Design the lower leg of a small indoor walking robot with three legs, 150 pieces a year. Take the knee axis as datum, x outward and y up. A flanged bush with a 5.9 mm sleeve, 6.3 mm long, is glued in at the knee and turns on a pin. The thigh runs alongside, 1 mm away. At (0, 34.5) a ball joint is fixed by a 2 mm tapping screw that reaches 5.9 mm into the piece, and a rod there holds the shin's lean between 4.6° and 6.7°. The foot touches the floor at (3.3, −72.3), under a bought soft cap for a 6 mm end, 9.5 mm long. A hard landing puts 20 N on it. One shape must serve left, right and rear legs. On the rear leg it hangs on the hip servo's side of the 40 mm thigh, and its inner edge must clear the servo, whose gear cover is 18.5 mm wide and reaches 25.8 mm above the hip axis, and its 24 mm horn while the thigh swings from 55° below level to 71° above.

A flat piece with holes straight through can be turned over, so one program serves all three legs. Oak 6.5 mm thick takes the bush's full sleeve and the ball's screw, and the router cuts the outline and both holes in one set-up.

The outline is about 24 mm across near the knee. Most of that width lies outward of the bush, and 2.5 mm of wood remains on the inner side. That edge passes the servo's gear cover by about 1.2 mm with the thigh at its highest, and the horn by 2.7 mm with the thigh at its lowest. From there it tapers to 3.8 mm at the toe, which lets the soft cap stretch over it. At the toe itself the landing load is mostly compression: 20 N over roughly 24 mm² is under 1 MPa. About 14 mm higher, bending leads: with the body level, the load passes 2.9 mm beside the middle of a section 5.1 mm wide, and 20 × 2.9 / (6.5 × 5.1² / 6) is 2.1 MPa, or 2.7 MPa with the compression. With the body leaning 15° to a front leg's side, the load passes 4.7 mm beside that middle, and 4 N of it pushes square to the flat faces: 20 × 4.7 / 28.2 + 4 × 14 / 35.9 + 0.6 is 5.5 MPa. Oak bears over ten times that along its grain, which must run from knee to toe.

The knee hole is 6 mm, leaving a glue gap round the sleeve. The ball's screw gets a 1.4 mm pilot. Edges are eased by 1 mm, since hands will touch this part.

The part in CadQuery (millimetres):

```python
"""Shin."""

import cadquery as cq

WOOD = 6.5
EASE = 1  # radius on all edges
PILOT = 1.4
SHIN_TOP = 34.5
SHIN_OUTLINE = [(1.7, -70.8, 1.3), (5.4, -71.8, 1.3), (15.3, -42, 150), (19.8, 6, 90), (13, 33, 28), (1, 42, 7), (-5.5, 39.5, 4.2), (-5.5, -10.5, 3), (5, -28, 45), (5.8, -54, 60)]
BUSH_D = 6


def outline(corners):
    """A face through (x, y, radius) corners."""
    points = [(x, y) for x, y, _ in corners]
    face = cq.Sketch().polygon(points + points[:1])
    for x, y, radius in corners:
        face = face.reset().vertices(cq.selectors.NearestToPointSelector((x, y, 0))).fillet(radius)
    return face.reset()


result = (
    cq.Workplane("XY", origin=(0, 0, -WOOD / 2))
    .placeSketch(outline(SHIN_OUTLINE))
    .extrude(WOOD)
    .faces("|Z")
    .edges()
    .fillet(EASE)
    .faces(">Z")
    .workplane(origin=(0, 0, 0))
    .pushPoints([(0, 0)])
    .hole(BUSH_D)
    .pushPoints([(0, SHIN_TOP)])
    .hole(PILOT)
)
```
